- Fixed half of a push-button latch in a scribing pen. Alternate presses must hold a ratchet forward and let it back 5 mm.
- Datum: the barrel's inner lip, with a 6 mm hole. Distances run forward.
- Barrel: bore 7.2 mm to 0.5, reamed 7.5 to 5.5, then 7.7. The sleeve enters from the front and stays.
- Ratchet: 5.25 mm hub and four lugs, 7.1 mm across and 26° wide. Their rear faces slope 0.035 mm a degree. Held forward, their high corners are at 18.15. It turns 45° a press, and a press lifts it 2 mm further forward.
- Plunger: 4.7 mm, with two opposite guides, 6.8 mm across and 20° wide. Their rear ends stop at 5.65 and travel 7 mm forward without turning.
- Load: 20 N rearward from the ratchet.
- Greased; room temperature.
- 20,000 a year.

Eight stations at 45° are needed, alternately open and closed. Four slots, 30° wide, let the lugs back; four notches between them hold the lugs. The slots also keep the plunger from turning, and end where its guides must stop. They run right through the wall, so a lug finds no ledge to catch on.

Ramps follow the lugs' own slope. The notches are 1.35 mm deep, so the 2 mm lift clears them by 0.65 mm. The lugs bear on about 3.7 mm², or 5.4 MPa at 20 N.

Acetal slides well and moulds in one shot, with one core forming ramps, slots and bore. The bore starts at 5.4 mm and narrows with 0.6° of draft.

The sleeve is 19.5 mm long. Near the lip, 4 mm of it is 7.6 mm across, 0.1 mm tight in the barrel, behind a lead-in down to 6.9 mm. The load pushes it against the lip, so the fit need not carry it. A flat down one side keeps the gate's stub off the seat.

CAD program (build123d, mm):

```python
"""Cam sleeve. Its front end is at z = 0 and Z runs rearward, so the barrel's lip is at z = 19.5."""

from math import radians, tan
from build123d import *

LENGTH = 145
DRAFT = 0.6
TAPER = tan(radians(DRAFT))
PRESS_FIT = 0.1
RETRACT, OVERTRAVEL = 5, 2
STROKE = RETRACT + OVERTRAVEL
JOINT_D = 9
HEAD_L = 1
SHELL_L = 26
PLUG_AT = LENGTH - HEAD_L
SHELL_AT = PLUG_AT - SHELL_L
SEAT_D = 7.5
SEAT_L = 5.5
LIP_L = 2.5
LIP_AT = SHELL_AT - STROKE - LIP_L
TEETH = 8
LUGS = 4
STEP = 360 / TEETH
LEAD = 0.035  # mm a degree
RAMP_H, TOOTH_H, FLANK_ANGLE = 1.35, 1.2, 36
SLOT_ANGLE = 30
LATCH_ANGLE = 12
FIRST_TURN = 21
SLEEVE_L, SLEEVE_BORE, SLEEVE_TIP_D, SLEEVE_LEAD_L = 19.5, 5.4, 6.9, 1.5
GATE_FLAT = 3.55  # from the axis; it keeps the gate's stub off the seat
CROWN_L = SLEEVE_L - SEAT_L
GUIDES_FROM = 1.4
GUIDES_L = 3
RATCHET_L = 12.5
LUG_L = 9
SLEEVE_AT = LIP_AT - SLEEVE_L
RATCHET_AT = SLEEVE_AT + RAMP_H - LUG_L
PLUNGER_AT = RATCHET_AT + RATCHET_L - 2 * TOOTH_H + (FLANK_ANGLE + FIRST_TURN) * LEAD + RETRACT
SLOT_L = PLUNGER_AT + GUIDES_FROM + GUIDES_L - SLEEVE_AT


def star(diameter, angle, count=LUGS):
    """Sectors: the outline of the slots."""
    with BuildSketch() as outline:
        with BuildLine():
            rim = CenterArc((0, 0), diameter / 2, -angle / 2, angle)
            Polyline(rim @ 1, (rim @ 1) * 0.5, (rim @ 0) * 0.5, rim @ 0)
        sector = make_face(mode=Mode.PRIVATE)
        with PolarLocations(0, count):
            add(sector)
    return outline.sketch


def ramp(stations, base):
    """What lies between z = base and a cam face that winds through stations of (angle, z)."""
    with BuildPart() as wedge:
        for angle, z in stations:
            with BuildSketch(Plane.XZ.rotated((0, 0, angle))):
                with Locations((1, (z + base) / 2)):
                    Rectangle(SEAT_D / 2, abs(z - base), align=(Align.MIN, Align.CENTER))
        loft(ruled=True)
    return wedge.part


seat, span = (SEAT_D + PRESS_FIT) / 2, STEP - 1
with BuildPart() as sleeve:
    with BuildSketch(Plane.XZ):
        Polygon((SLEEVE_BORE / 2, 0), (SEAT_D / 2 - CROWN_L * TAPER, 0), (SEAT_D / 2, CROWN_L), (seat, CROWN_L),
                (seat, SLEEVE_L - SLEEVE_LEAD_L), (SLEEVE_TIP_D / 2, SLEEVE_L), (SLEEVE_BORE / 2 - SLEEVE_L * TAPER, SLEEVE_L), align=None)
    revolve(axis=Axis.Z)
    split(bisect_by=Plane.YZ.offset(GATE_FLAT), keep=Keep.BOTTOM)
    extrude(star(JOINT_D, SLOT_ANGLE), SLOT_L, taper=DRAFT, mode=Mode.SUBTRACT)  # right through the wall: no ledge for a lug to catch on
    notch = ramp([(LATCH_ANGLE - span, RAMP_H - span * LEAD), (LATCH_ANGLE, RAMP_H)], -1)
    with PolarLocations(0, TEETH):  # every second ramp ends in a slot, the others latch the lugs
        add(notch, mode=Mode.SUBTRACT)

result = sleeve.part
```
